Turning a regulator's knob has to compress its spring. The screw turns in place; your nut must slide without turning and push the spring down.

Zero is the underside of the screw's Ø21 collar, where the nut stops at the top of its travel. It moves 12 mm down from there to a washer on the screw's tip, which lies 23 mm below zero. The screw is M8 × 1.25, left-hand, with 2 mm of thread run-out under the collar. The housing guides the nut in a hexagonal bore, 31.5 mm across flats at the top and 31.8 mm at the bottom of the travel.

The spring is 30 mm outside and 20 mm inside. Its top end sits 3 mm below zero when backed off, and it pushes with up to 1,230 N. The thread is greased. 60,000 a year.

The shape is a hexagon with a round hub, all along one axis, so it can be pressed and sintered with only the thread cut afterwards. Steel carries the thread load.

The flange is 31 mm across flats, which leaves about 0.25 mm a side at the tight end of the bore. It is 3 mm thick. The spring pushes about 3 mm outside the hub, which bends the flange's root to roughly 40 MPa.

The hub is Ø19 and centres the spring with 0.5 mm to spare. The nut is 11 mm high: from 12 mm down, its foot just meets the washer at 23 mm. A recess 2.5 mm deep in the top clears the thread's run-out, so the nut reaches the collar instead of jamming. That leaves 8.5 mm of thread, more than one diameter. The recess has 8° of draft for the punch.

The model, in build123d:

```python
"""Adjusting nut, drawn at the top of its travel. The brief's zero, the underside of the screw's collar, is at Z = 75 here."""

from math import radians, tan
from build123d import *

ROOF_Z = 81
LEAD_D = 8
RUN_OUT = 2
WASHER_Z, SLIP_T = ROOF_Z - 2.5, 1  # an M14 washer spreads the spring's force; the collar turns on a PTFE washer under it
COLLAR_TOP = WASHER_Z - SLIP_T
COLLAR_Z = COLLAR_TOP - 2.5
NUT_AF = 31
NUT_T = 3
NUT_HUB = 9.5
NUT_H = 11
NUT_RECESS = RUN_OUT + 0.5  # clears the thread's run-out, so that the nut reaches the collar
CUT = Mode.SUBTRACT


def lean(height, degrees=1):
    return abs(height) * tan(radians(degrees))


def level(z):
    return Plane.XY.offset(z)


def outline(points):
    """A closed outline; a third number rounds that corner."""
    with BuildSketch() as sketch:
        Polygon(*[p[:2] for p in points], align=None)
        for x, y, radius in (p for p in points if len(p) == 3):
            fillet(sketch.vertices().sort_by_distance((x, y, 0))[0], radius)
    return sketch.sketch


def turned(points, mode=Mode.ADD, at=Pos(), arc=360):
    """Revolves (radius, height) points about the Z axis of a place."""
    return revolve(at * (Plane.XZ * outline(points)), Axis.Z.located(at), arc, mode=mode)


def rod(radius, z0, z1, mode=Mode.ADD, at=Pos(), draft=0):
    """A round boss or bore that narrows from z0 to z1 by its draft."""
    return turned([(0, z0), (radius, z0), (radius - lean(z1 - z0, draft), z1), (0, z1)], mode, at)


def nut_outline():
    with BuildSketch() as flange:
        RegularPolygon(NUT_AF / 2, 6, major_radius=False)
        fillet(flange.vertices(), 2)
    return flange.sketch


def nut_recess():
    return rod(LEAD_D / 2 + 0.7, COLLAR_Z, COLLAR_Z - NUT_RECESS, Mode.PRIVATE, draft=8)


with BuildPart() as nut:
    extrude(level(COLLAR_Z) * nut_outline(), -NUT_T)
    rod(NUT_HUB, COLLAR_Z, COLLAR_Z - NUT_H)
    rod(LEAD_D / 2, COLLAR_Z, COLLAR_Z - NUT_H, CUT)
    add(nut_recess(), mode=CUT)

result = nut.part
```
